Vacuum and measuring signals must enter a small wafer prober through the domed aluminium cover of its shield. This part lets both through.

- Cover: 3 mm thick, 263 mm inside radius, with a round hole of 40.5 mm.
- Outside: a GX16 socket for the tester's plug, with a 16 mm body that reaches 8 mm in behind a 19 mm flange.
- Inside: a 4.8 mm screened cable, held by an M8 cable gland with 6 mm of thread. Its cores are soldered to the socket before the socket is fitted.
- One thin earth wire leaves the socket's back for the inside of the cover.
- Vacuum: 53 kPa below air, with an M5 hose barb at each end.
- Plug, hose or cable may be pushed or pulled with 25 N.
- Room temperature, under 50 V.
- 40 a year.

Two passages side by side, one airtight and one for wires, are easiest to drill in a solid bush. I turn it from acetal, which takes clean threads and needs no coating.

A 60 mm flange sits inside the cover. Its face is flat and the cover is hollow, so it bears on its rim all round. The stem is threaded M40 x 1.5 for a bought lock nut outside; flange and nut hold it against push and pull.

The socket slips into a 16.2 mm bore, 9 mm deep, and an M4 set screw from the side holds it. Behind it a 14 mm bore gives the soldered joints another 25 mm. The last 14 mm narrows to the M8 gland hole, wide enough to draw the cable through for soldering outside. A 3 mm side hole lets the earth wire out.

The vacuum passage is 4 mm, with M5 ports 9 mm deep and at least 4.5 mm of acetal round it.

CAD program (OpenSCAD, mm):

```openscad
// Feedthrough.

$fn = 96;

FEED_THREAD = 40;
FEED_D = 60;
FEED_H = 30;
FEED_STEM = 18;
FEED_SIGNAL = [0, -8];
FEED_VACUUM = [0, 12];
FEED_PORT = 9;
eps = 0.01;

// Hole from z0 to z1.
module hole(d, z0, z1) {
    translate([0, 0, z0])
        cylinder(d = d, h = z1 - z0);
}

// A piece revolved about z from [diameter, z] points.
module turned(outline) {
    rotate_extrude()
        polygon([for (p = outline) [p[0] / 2, p[1]]]);
}

module bush() {
    d = FEED_THREAD;
    difference() {
        turned([
            [0, -FEED_H], [38, -FEED_H], [FEED_D, -4], [FEED_D, 0],
            [d - 2.2, 0], [d - 2.2, 3], [d, 3],
            [d, FEED_STEM - 1], [d - 2, FEED_STEM], [0, FEED_STEM]
        ]);

        // M8 for the gland; the GX16 socket is soldered first and then slips in
        translate(FEED_SIGNAL) {
            hole(8, -FEED_H - eps, FEED_STEM + eps);
            hole(14, -16, FEED_STEM + eps);
            hole(16.2, 9, FEED_STEM + eps);

            // socket grub
            translate([0, 0, FEED_STEM - 5])
                rotate([90, 0, 0])
                    hole(4, 0, FEED_D);

            // screen way
            translate([0, 0, -10])
                rotate([90, 0, 0])
                    hole(3, 0, FEED_D);
        }

        // vacuum passage with an M5 port at each end
        translate(FEED_VACUUM) {
            hole(4, -FEED_H - eps, FEED_STEM + eps);
            hole(5, -FEED_H - eps, FEED_PORT - FEED_H);
            hole(5, FEED_STEM - FEED_PORT, FEED_STEM + eps);
        }
    }
}

bush();
```
